Needed: the right half of a life-size horse's head for a riding simulator, 40 a year, about 560 mm long, with a sculpted outside that is given. It closes against a 12 mm centre plate, whose edge shows as a bead between the halves. Measured from the head's nodding axis, two posts with M3 threads hold it, one 51 mm forward and 85 mm up, the other 82 mm forward and 200 mm down. A sensor beam, 16 mm long fore and aft and 32 mm high, sticks out sideways 99 mm forward and 268 mm down, and must not be touched. Pupils will pat and knock the head, and it has to come off for service.

A sculpted, shallow half shell at 40 a year points to sheet formed over a one-sided tool. ABS of 3 mm is stiff over these curves and takes knocks. That is the wall after forming: the half has about one and a half times the area of its outline, so 3 mm sheet would thin to some 2 mm. It is formed from 5 mm sheet, which leaves a little over 3 mm on average. The half opens toward the centre plate, and its surface carries 3 degrees of draft so that it lifts off the tool.

After forming, a router trims the rim 6.1 mm from the centre plane, 0.1 mm clear of the plate. The shell then closes without being forced, and the bead hides the gap.

The sensor beam gets a window of 24 x 40 mm with 6 mm corners. That is 4 mm of air on each side, so the shell can't carry part of the rein's pull and falsify the reading. Two 3.4 mm holes take the M3 screws. I use no glue, because the spring, damper and load cell behind the shell need service.

CAD program (build123d, mm):

```python
"""Right head shell.

x points forward, y to the horse's left and z up from the floor. The centre plane is y = 0,
and the head's nodding axis runs along y at x = 565, z = 1785.
"""

import math
from functools import cache
from build123d import *

UP = (0, 0, 1)
FORE = (1, 0, 0)
LEFT = (0, 1, 0)
HANGING = (Align.CENTER, Align.CENTER, Align.MAX)
CLEAR = {3: 3.4, 4: 4.5, 5: 5.5, 6: 6.6, 8: 9, 10: 11}
HEAD_RIBS = [
    (680, 1392, 687, 1392, 3, 3, 60, 60),
    (642, 1400, 720, 1414, 46, 44, 40, 40),
    (610, 1436, 763, 1457, 57, 55, 22, 22),
    (603, 1495, 767, 1510, 60, 58, 20, 20),
    (580, 1548, 754, 1562, 60, 58, 22, 24),
    (556, 1602, 745, 1612, 62, 60, 22, 24),
    (522, 1642, 738, 1660, 64, 62, 18, 24),
    (460, 1682, 732, 1706, 68, 66, 12, 22),
    (421, 1745, 726, 1746, 70, 68, 10, 20),
    (418, 1816, 720, 1779, 70, 68, 10, 20),
    (450, 1880, 715, 1806, 70, 66, 10, 20),
    (508, 1919, 712, 1828, 70, 64, 12, 20),
    (575, 1925, 713, 1846, 68, 62, 20, 22),
    (636, 1921, 721, 1862, 64, 58, 30, 28),
    (686, 1933, 743, 1882, 56, 56, 38, 30),
    (730, 1948, 768, 1904, 46, 48, 42, 36),
    (764, 1950, 781, 1925, 30, 32, 50, 50),
    (777, 1943, 779, 1940, 3, 3, 60, 60),
]
HEAD_SWELLS = [
    (520, 1800, 166, 160, 14, 8, 20),  # round cheek
    (672, 1680, 20, 42, 5, 2, 2),  # crest of the cheek
    (700, 1750, 26, 40, 20, 1.6, 2),  # brow
    (736, 1472, 33, 39, 8, 2, 8),  # nostril
    (736, 1472, 19, 24, -3, 2, 3),  # its hollow
    (690, 1860, 40, 45, 6, 2, 2),  # root of the ear
]
DRAFT = 3
HEAD_SHELL = (0, 17, 85, 40, 0, 3)
HEAD_KEEL = 12
CEMENT = 0.1
BIT_RING_Y = 69.5
HEAD_SCREWS = [(616, 1870), (647, 1585)]
BIT_RING_AT = (664, 1552)
BIT_RING = 70
BIT_WINDOW = (40, 24)
BIT_WINDOW_CORNER = 6


def on(origin, z=UP, x=None):
    """The place at origin whose z and x point the given ways."""
    return Plane(origin=origin, z_dir=z, x_dir=x).location


def ramp(value, start, end):
    """0 at start, easing to 1 at end."""
    t = min(max((value - start) / (end - start), 0), 1)
    return t * t * (3 - 2 * t)


def drill(d, depth, face, *points):
    """Holes in the open part, from points on a face that looks the given way."""
    with Locations(*[on(point, face) for point in points]):
        Cylinder(d / 2, depth, align=HANGING, mode=Mode.SUBTRACT)


def smooth(rows):
    """A curve of even curvature through the rows, as a function of the row's number."""
    net = [list(row) for row in rows]
    for _ in range(24):
        for i in range(1, len(rows) - 1):
            net[i] = [(6 * r - a - b) / 4 for r, a, b in zip(rows[i], net[i - 1], net[i + 1])]
    net = [[2 * a - b for a, b in zip(*net[:2])], *net, [2 * b - a for a, b in zip(*net[-2:])]]

    def at(u):
        i = max(min(int(u), len(rows) - 2), 0)
        t = u - i
        shares = ((1 - t) ** 3, 3 * t**3 - 6 * t * t + 4, -3 * t**3 + 3 * t * t + 3 * t + 1, t**3)
        return [sum(s * v for s, v in zip(shares, column)) / 6 for column in zip(*net[i:i + 4])]

    return cache(at)


def steps(start, end, count):
    return [start + (end - start) * i / count for i in range(count + 1)]


def root(f, a, b):
    """Where f changes its sign between a and b."""
    rising = f(a) < 0
    for _ in range(22):
        a, b = ((a + b) / 2, b) if (f((a + b) / 2) < 0) == rising else (a, (a + b) / 2)
    return (a + b) / 2


class Skin:
    """The left half of a sculpted form: u counts its ribs, and v runs along a rib from 0 to 1."""

    def __init__(self, ribs, swells):
        self.rib, self.swells, self.last = smooth(ribs), swells, len(ribs) - 1

    def bare(self, u, v):
        ax, az, bx, bz, wide_a, wide_b, round_a, round_b = self.rib(u)
        t = (1 - math.cos(math.pi * v)) / 2
        x, z = ax + (bx - ax) * t, az + (bz - az) * t
        wide = wide_a + (wide_b - wide_a) * ramp(t, 0, 1)
        for cx, cz, rx, rz, high, square, steep in self.swells:
            wide += high * math.exp(-((abs((x - cx) / rx) ** square + abs((z - cz) / rz) ** square) ** (steep / square)))
        edge = lambda q: math.sqrt(1 - math.exp(-2 * q - q * q - q**3))
        y = math.copysign(wide * edge(100 * t / round_a) * edge(100 * (1 - t) / round_b), v * (1 - v))
        lean = math.tan(math.radians(DRAFT)) * y * (1 - 2 * t) / math.hypot(bx - ax, bz - az)
        return x + (bx - ax) * lean, y, z + (bz - az) * lean

    def normal(self, u, v):
        along = [a - b for a, b in zip(self.bare(u + 0.01, v), self.bare(u - 0.01, v))]
        across = [a - b for a, b in zip(self.bare(u, v + 0.002), self.bare(u, v - 0.002))]
        return Vector(*along).cross(Vector(*across)).normalized()

    def point(self, u, v, lift=0):
        """The point that stands lift above the skin."""
        return Vector(*self.bare(u, v)) + self.normal(u, v) * lift if lift else Vector(*self.bare(u, v))

    def net(self, first, last, along, across, lift):
        return [[self.point(u, v, lift) for v in steps(0, 1, across)] for u in steps(first, last, along)]

    @cache
    def find(self, x, z):
        """u and v of the point that lies at x, z in the side view."""
        def side_of_rib(u):
            ax, az, bx, bz = self.rib(u)[:4]
            return (bx - ax) * (z - az) - (bz - az) * (x - ax)

        miss = lambda u, v: math.dist(self.bare(u, v)[::2], (x, z))
        spans = [(u, u + 0.5) for u in steps(0, self.last - 0.5, 2 * self.last - 1) if side_of_rib(u) * side_of_rib(u + 0.5) <= 0]
        found = []
        for u in (root(side_of_rib, *span) for span in spans):
            ax, az, bx, bz = self.rib(u)[:4]
            short = lambda v: (self.bare(u, v)[0] - x) * (bx - ax) + (self.bare(u, v)[2] - z) * (bz - az)
            found.append((u, 0 if short(0) >= 0 else 1 if short(1) <= 0 else root(short, 0, 1)))
        return min(found, key=lambda uv: miss(*uv))

    def place(self, u, v, lift=0):
        """A place square to the skin, with its x along the skin and forward."""
        normal = self.normal(u, v)
        return on(self.point(u, v, lift), normal, Vector(FORE) - normal * normal.X)

    def seat(self, x, z, lift=0):
        return self.place(*self.find(x, z), lift)

    def beside_seam(self, u, end, y):
        """v of the point on rib u that lies y from the centre plane, at the rib's end 0 or 1."""
        return root(lambda v: self.bare(u, v)[1] - y, end, 0.5)

    def cut_along(self, gap, us, v0, v1, lift=0):
        """One point on each rib of us, where gap(point) is 0."""
        return [self.point(u, root(lambda v: gap(self.point(u, v, lift)), v0, v1), lift) for u in us]

    def cut_across(self, gap, vs, u0, u1, lift=0):
        """One point for each of vs, where gap(point) is 0."""
        return [self.point(root(lambda u: gap(self.point(u, v, lift)), u0, u1), v, lift) for v in vs]


HEAD = Skin(HEAD_RIBS, HEAD_SWELLS)


def sheet_through(net):
    lines = [Edge.make_spline(list(row), parameters=list(range(len(row)))) for row in zip(*net)]
    return Shell.make_loft([Wire([line]) for line in lines]).face()


def slab(outer_net, inner_net):
    """The solid between two nets of points."""
    outer, inner = sheet_through(outer_net), sheet_through(inner_net)
    rims = [Face.make_surface_from_curves(a, b) for a, b in zip(outer.edges(), inner.edges())]
    return Solid(Shell([outer, inner, *rims])).fix()


def skin_slab(skin, sizes):
    *span, lift, wall = sizes
    return slab(skin.net(*span, lift), skin.net(*span, lift - wall))


def trim(outline, seam):
    """Keeps of the open part what lies inside a side-view outline, and left of the seam."""
    with BuildSketch(Plane.XZ.offset(-seam)) as keep:
        add(outline)
    extrude(keep.sketch, amount=400, dir=LEFT, mode=Mode.INTERSECT)


def polygon(*points):
    with BuildSketch() as outline:
        with BuildLine():
            Polyline(*points, close=True)
        make_face()
    return outline.sketch


BIT_AT = (BIT_RING_AT[0], BIT_RING_AT[1] - BIT_RING / 2)


def head_seat(x, z, radius):
    """y at which a disc square to y touches the head's outside; with a negative radius, its inside."""
    seat = HEAD.seat(x, z)
    slope = math.tan(math.radians(seat.z_axis.direction.get_angle(Vector(LEFT))))
    return seat.position.Y + radius * slope - HEAD_SHELL[5] * (radius < 0)


@cache
def make_left_head_shell():
    with BuildPart() as shell:
        add(skin_slab(HEAD, HEAD_SHELL))
        trim(polygon((300, 1300), (900, 1300), (900, 2100), (300, 2100)), HEAD_KEEL / 2 + CEMENT)
        with BuildSketch(Plane.XZ):
            with Locations(BIT_AT):
                RectangleRounded(*BIT_WINDOW[::-1], BIT_WINDOW_CORNER)
        extrude(amount=-BIT_RING_Y, mode=Mode.SUBTRACT)
        drill(CLEAR[3], 10, LEFT, *[(x, head_seat(x, z, 0) + 2, z) for x, z in HEAD_SCREWS])
    return shell.part


piece = make_left_head_shell()

with BuildPart() as twin:
    mirror(piece, about=Plane.XZ)

result = twin.part
```
